Design the lid of a dirt basket. Water flows up through it, and it carries a filter cloth 0.3 mm thick and a foam sponge 8 mm thick on top.

Datum: the basket's rim plane. The rim is 254 × 152 mm outside, its opening 241.2 × 139.2 mm with 19.6 mm corners. On the long sides, 80 mm either way from the middle, the rim has 17 mm wide notches, which reach in to 73.35 mm from the centre line. In each stand two ribs, 10 mm apart, that end 14 mm below the datum and 73.3 mm from the centre line.

A flat roof lies 9 mm above the datum. A foam ring on it, 2 mm thick, 253.4 × 151.4 mm outside and 4 mm wide, must be pressed by about 0.6 mm all round. The well's walls leave 256 × 154 mm.

A clogged cloth sees 0.02 bar. The owner opens the lid by hand to rinse it. 50,000 a year, in pool water.

The lid has to carry cloth, hold sponge, seal and snap, so it is one polypropylene moulding with the cloth moulded in. No dirt can pass the cloth's edge that way.

A 2.4 mm plate rests on the rim, and a 5 mm skirt centres it in the opening with 0.3 mm of play. From its edge a 1.7 mm lip rises to 7.6 mm above the datum, which squeezes the foam ring from 2 to 1.4 mm. The lip also grips the sponge.

Ribs on both faces support the cloth: one lengthwise and three across, 2.6 mm wide and 6.4 mm deep in all. A cross rib takes 0.002 × 60 = 0.12 N/mm over 128 mm, or 246 N·mm, which is 14 N/mm². That holds without help from the long rib.

Four clips, 16 mm wide at the root, reach down through the notches and catch about 0.75 mm under the ribs. A finger tip lifts them off. Windows above the barbs let the mould form them without slides. The basket's rim covers these windows but for a slit 0.4 mm wide along each clip, 22 mm² in all. Water from outside the basket can pass the cloth there, and only the sponge strains it.

The model, in build123d:

```python
"""Filter frame. The basket's lid. Its lip presses into the gasket under the well's roof. The basket's rim plane, the brief's datum, lies at z = 74."""

import math
from build123d import *

DRAFT = 1.0
RIB_DRAFT = 0.6
SHUT_DRAFT = 3.5  # edges along which a mould's halves shut on each other
GAP = 0.3
BASKET_L = 246
BASKET_W = 144
BASKET_R = 22
BASKET_TOP = 74
BASKET_WALL = 2.4
WELL_TOP = 83
FRAME_L, FRAME_W, FRAME_R = BASKET_L + 7, BASKET_W + 7, BASKET_R + 3.5
FRAME_T = 2.4
FRAME_LIP = 1.7
MESH_T = 0.3
FRAME_RIBS = (-60, 0, 60)
MESH_Z, FRAME_TOP = BASKET_TOP + 1, BASKET_TOP + FRAME_T
CLIP_X = 80
CLIP_W = 16
CLIP_Z = 60
CLIP_BARB = 0.75
CLIP_Y = FRAME_W / 2 - FRAME_LIP - 0.45  # the end of the basket's ribs, under which a clip catches
CLIP_WINDOW = CLIP_Y - 2.4
GASKET_T = 2
GASKET_SQUEEZE = 0.6
ENDS = [Rot(0, 0, 180), Rot(0, 0, 0)]  # front, rear


def drafted(outline, z0, z1, draft):
    """The outline stands at z0 and narrows toward z1."""
    with BuildPart() as feature:
        extrude(outline, amount=abs(z1 - z0), dir=(0, 0, 1), taper=draft)
    return Pos(0, 0, z0) * (feature.part if z1 > z0 else feature.part.mirror(Plane.XY))


def slab(length, width, radius, z0, z1, draft=DRAFT):
    with BuildSketch() as outline:
        RectangleRounded(length, width, radius) if radius else Rectangle(length, width)
    return drafted(outline.sketch, z0, z1, draft)


def slope(angle):
    return math.tan(math.radians(angle))


CLIPS = [end * Pos(x, 0, 0) for end in ENDS for x in (-CLIP_X, CLIP_X)]


def clip_way(y0, y1, z):
    """A strip as wide as a clip of the filter frame, from the well's roof down to z."""
    return Pos(0, (y0 + y1) / 2, 0) * slab(CLIP_W, y1 - y0, 0, WELL_TOP, z, RIB_DRAFT)


def clip_taper(y0, y1, z):
    """A wedge that narrows from a clip's root down to z."""
    return Pos(0, (y0 + y1) / 2, 0) * slab(CLIP_W - 0.2, y1 - y0, 0, BASKET_TOP + 0.2, z, SHUT_DRAFT)


def make_mesh():
    with BuildPart() as mesh:
        with BuildSketch():
            RectangleRounded(BASKET_L - 8, BASKET_W - 8, BASKET_R - 4)
        extrude(amount=MESH_T)
    return mesh.part


def frame_clip():
    """Its square barb latches under the basket's ribs, and a finger tip lifts it off them with about 5 N."""
    inner = lambda z: (FRAME_W / 2 - FRAME_LIP - (WELL_TOP - z) * slope(RIB_DRAFT), z)
    crest, ledge, tip = CLIP_Y - 0.1 - CLIP_BARB, CLIP_Z - 0.1, CLIP_Z - 5
    with BuildPart() as clip:
        with BuildSketch(Plane.YZ):
            Polygon(inner(BASKET_TOP), inner(ledge), (crest, ledge), (crest, ledge - 1.3), (FRAME_W / 2 - 1.2, tip), (FRAME_W / 2 - 0.2, tip),
                    (FRAME_W / 2, BASKET_TOP), align=None)
        extrude(amount=CLIP_W, both=True)
        add(clip_taper(CLIP_Y - 4, FRAME_W / 2 + 2, tip), mode=Mode.INTERSECT)
    return clip.part


skirt = -2 * (BASKET_WALL + GAP)
ring = lambda grow, z0, z1, draft=DRAFT: slab(BASKET_L + grow, BASKET_W + grow, BASKET_R + grow / 2, z0, z1, draft)
with BuildPart() as frame:
    add(slab(FRAME_L, FRAME_W, FRAME_R, BASKET_TOP, WELL_TOP - GASKET_T + GASKET_SQUEEZE))
    add(slab(FRAME_L - 2 * FRAME_LIP, FRAME_W - 2 * FRAME_LIP, FRAME_R - FRAME_LIP, WELL_TOP, FRAME_TOP, RIB_DRAFT), mode=Mode.SUBTRACT)
    # Four clips, each under a window that the basket's rim covers but for a 0.4 mm slit
    with Locations(*CLIPS):
        add(clip_way(CLIP_WINDOW, FRAME_W / 2 - FRAME_LIP, BASKET_TOP), mode=Mode.SUBTRACT)
        add(frame_clip())
    add(ring(skirt, BASKET_TOP, BASKET_TOP - 5, 2))
    add(ring(skirt - 4, BASKET_TOP - 5, BASKET_TOP), mode=Mode.SUBTRACT)
    add(ring(-16, BASKET_TOP - 1, FRAME_TOP + 1, 0), mode=Mode.SUBTRACT)
    # Ribs on both faces of the mesh
    for length, width, places in ((2.6, BASKET_W - 8, FRAME_RIBS), (BASKET_L - 8, 2.6, (0,))):
        with Locations(*[(x, 0) for x in places]):
            add([slab(length, width, 0, MESH_Z, z) for z in (FRAME_TOP, BASKET_TOP - 4)])
    with Locations((0, 0, MESH_Z)):
        add(make_mesh(), mode=Mode.SUBTRACT)

result = frame.part
```
